- Front end of a wire feeder's case on a welding robot; it holds the torch's socket.
- Datum: the cover's outer wall and the case's underside; x toward the lid, z up.
- Case: 188 wide, 211 high at the eaves, with a flat roof at 244 from x = 42 to 146.
- Torch socket: needs a 34.5 mm hole at (157, 82) and M3 screws 29 mm above and below. The torch cable pulls with about 50 N, 128 mm in front.
- A lead gland M12 at (121, 42), and a spare 16 mm lead hole at (22, 175).
- Cover, 1.5 mm thick, wraps roof and wall. Its M3 screws sit 9 mm behind the front: roof at x = 64 and 124, wall at z = 49 and 179.
- The lid side stays open. The floor is a sheet tray.
- 600 a year.

The cable's pull tips the socket: 50 N × 128 mm over screws 58 mm apart is 110 N on one of them. Sheet of 1.5 mm carries that, even on threads of its own. But these strip at about 1.7 kN (10.6 mm² in shear at 160 MPa), and the robot's M3 screws, of class 12.9, can be tightened to some 3.8 kN, so all of them get clinch nuts.

The panel is cut by laser from DC01 and stands 1.5 mm inside the case's sides and roof, so that the cover lies flush over its edges. Two tabs bend back at right angles to take the cover's screws: one 80 mm long under the roof, one 160 mm long at the wall. Each is 14 mm deep, which puts the nuts clear of the bend. Small reliefs at the tabs' ends keep the sheet from tearing.

There is no tab at the lid, where hands and wire need the opening. The lower edge is welded to the tray, and the coating follows.

The part in FreeCAD (millimetres):

```python
"""Feeder front, drawn where it stands on the robot: the cover's outer wall is at x = -69, the case's underside at z = 126 and its front at y = 135."""

import math
import FreeCAD as App
import Part
from FreeCAD import Vector

X, Y, Z = Vector(1, 0, 0), Vector(0, 1, 0), Vector(0, 0, 1)
CLINCH = {3: (4.2, 6.3, 1.5)}  # self-clinching nuts: hole, body, height


def rounded(points, y):
    """The outline of a convex polygon in the front view at y, from its corners (x, z, radius)."""
    arcs = []
    for k, (u, v, r) in enumerate(points):
        p = Vector(u, y, v)
        a, b = ((Vector(q[0], y, q[1]) - p).normalize() for q in (points[k - 1], points[(k + 1) % len(points)]))
        half = a.getAngle(b) / 2
        middle = (a + b).normalize() * (r / math.sin(half) - r)
        reach = r / math.tan(half)
        arcs.append((p + a * reach, p + middle, p + b * reach))
    edges = []
    for arc, following in zip(arcs, arcs[1:] + arcs[:1]):
        edges += [Part.Arc(*arc).toShape(), Part.LineSegment(arc[2], following[0]).toShape()]
    return Part.Wire(edges)


def block(x0, x1, y0, y1, z0, z1):
    return Part.makeBox(x1 - x0, y1 - y0, z1 - z0, Vector(x0, y0, z0))


def drilled(points, way, d, depth):
    """Drills through a sheet, from points on the side that looks the given way."""
    return [Part.makeCylinder(d / 2, depth + 2, p + way, way * -1) for p in points]


def clinched(points, way, size, t):
    """Holes for self-clinching nuts, from the side of the sheet that the screws come from."""
    return drilled(points, way, CLINCH[size][0], t)


def leg(a, b, out, up, t, r, length):
    """Sheet of thickness t that runs on from the edge a-b of a panel's lower face: a right-angled bend toward up, then a flat length."""
    centre = a + up * (r + t)
    diagonal = (out - up).normalize()
    lower, upper = ([centre - up * radius, centre + diagonal * radius, centre + out * radius] for radius in (r + t, r))
    lower_end, upper_end = lower[2] + up * length, upper[2] + up * length
    profile = Part.Wire([
        Part.Arc(*lower).toShape(),
        Part.LineSegment(lower[2], lower_end).toShape(),
        Part.LineSegment(lower_end, upper_end).toShape(),
        Part.LineSegment(upper_end, upper[2]).toShape(),
        Part.Arc(*reversed(upper)).toShape(),
        Part.LineSegment(upper[0], lower[0]).toShape(),
    ])
    return Part.Face(profile).extrude(b - a)


LEAD_GLAND_SIZE = 12
FEEDER_X, FEEDER_Y, FEEDER_Z = (-69, 119), (135, 380), (126, 370)
ROOF_X = (-27, 77)
EAVES = 337
SHEET_T = 1.5
SHEET_R = 1.5
TAB = 11
SHEET_BEND = SHEET_T + SHEET_R
OUTLET = Vector(88, FEEDER_Y[0], 208)  # Euro central connector
OUTLET_BOLTS = [OUTLET + Vector(0, 0, dz) for dz in (-29, 29)]
CONTROL_GLAND, BLANK, BLANK_D = Vector(52, FEEDER_Y[0], 168), Vector(-47, FEEDER_Y[0], 301), 16  # the torch's control lead, and a spare hole
TAB_Y = FEEDER_Y[0] + 9
ROOF_BOLTS = [Vector(x, TAB_Y, FEEDER_Z[1]) for x in (-5, 55)]
WALL_BOLTS = [Vector(FEEDER_X[0], TAB_Y, z) for z in (175, 305)]

holes = []
for point, d in ((OUTLET, 34.5), (CONTROL_GLAND, LEAD_GLAND_SIZE + 0.5), (BLANK, BLANK_D)):
    holes += drilled([point], Y * -1, d, SHEET_T)
holes += clinched([p - Z * SHEET_T for p in ROOF_BOLTS], Z, 3, SHEET_T)
holes += clinched([p + X * SHEET_T for p in WALL_BOLTS], X * -1, 3, SHEET_T)
holes += clinched(OUTLET_BOLTS, Y * -1, 3, SHEET_T)

y = FEEDER_Y[0]
x0, x1, z0, z1, gap = FEEDER_X[0] + SHEET_T, FEEDER_X[1] - SHEET_T, FEEDER_Z[0], FEEDER_Z[1] - SHEET_T, 1
outline = rounded([(x0, z0, 1), (x1, z0, 1), (x1, EAVES - 1, 2), (ROOF_X[1] - 1, z1, 2), (ROOF_X[0] + 1, z1, 2), (x0, EAVES - 1, 2)], y)
panel = Part.Face(outline).extrude(Y * SHEET_T)
panel = panel.cut([
    block(-15 - 2 * gap, 65 + 2 * gap, y - 2, y + 2, z1 - SHEET_BEND, z1 + 1),
    block(x0 - 1, x0 + SHEET_BEND, y - 2, y + 2, 160 - 2 * gap, 320 + 2 * gap),
])
panel = panel.fuse([
    leg(Vector(-15, y, z1 - SHEET_BEND), Vector(65, y, z1 - SHEET_BEND), Z, Y, SHEET_T, SHEET_R, TAB),
    leg(Vector(x0 + SHEET_BEND, y, 160), Vector(x0 + SHEET_BEND, y, 320), X * -1, Y, SHEET_T, SHEET_R, TAB),
]).removeSplitter()
panel = panel.cut(holes)

result = panel
Part.show(result)
```
